I need one retaining washer that serves two places on a crawler's lift: six a machine, 480 a year.

At four pivots it keeps a swinging link on its sleeve. The sleeve's end is 9.95 mm in diameter with a 5.5 mm bore, and an M5 thread lies behind it. The link turns on a bush of 12 mm outside diameter, and both must be kept from coming off. The link swings through 76 degrees, with 0.3 mm between it and the washer.

At two shaft ends it holds an arm on a 10 mm square. The arm has a round pocket there, 17 mm across and 4 mm deep, and the shaft's end, tapped M5, lies 0.2 mm below the pocket's floor. Nothing should stand more than 1 mm out of the pocket. Both places are in sewage and get knocked.

The square hole decides the diameter. It measures 14.1 mm across its corners, so a 16 mm washer still bears on the arm all round them, and drops into the 17 mm pocket. At the pivots the same 16 mm covers the 12 mm bush and 2 mm of the link beyond it.

Thickness is 4 mm, which fills the pocket flush. It also takes a countersunk M5 head completely: the countersink is 11.2 mm wide and 2.85 deep, and leaves 1.15 mm of straight 5.5 mm hole below. With no head standing out, there is nothing for rags to catch on. A 1 mm chamfer takes the knocks on the outer edge.

It is turned from 303 bar, drilled and countersunk in the same holding, then faced on the back. Stainless needs no coating, which the swinging link would rub off.

CAD program (CadQuery, mm):

```python
"""Pivot washer."""

import cadquery as cq

CLEAR = {2: 2.4, 2.5: 2.9, 3: 3.4, 4: 4.5, 5: 5.5, 6: 6.6}
WASHER_D = 16
WASHER_T = 4

washer = (
    cq.Workplane("XY")
    .circle(WASHER_D / 2)
    .extrude(WASHER_T)
    .faces(">Z")
    .edges()
    .chamfer(1)
    .faces(">Z")
    .workplane()
    .cskHole(CLEAR[5], 2.24 * 5, 90)
)

result = washer
```
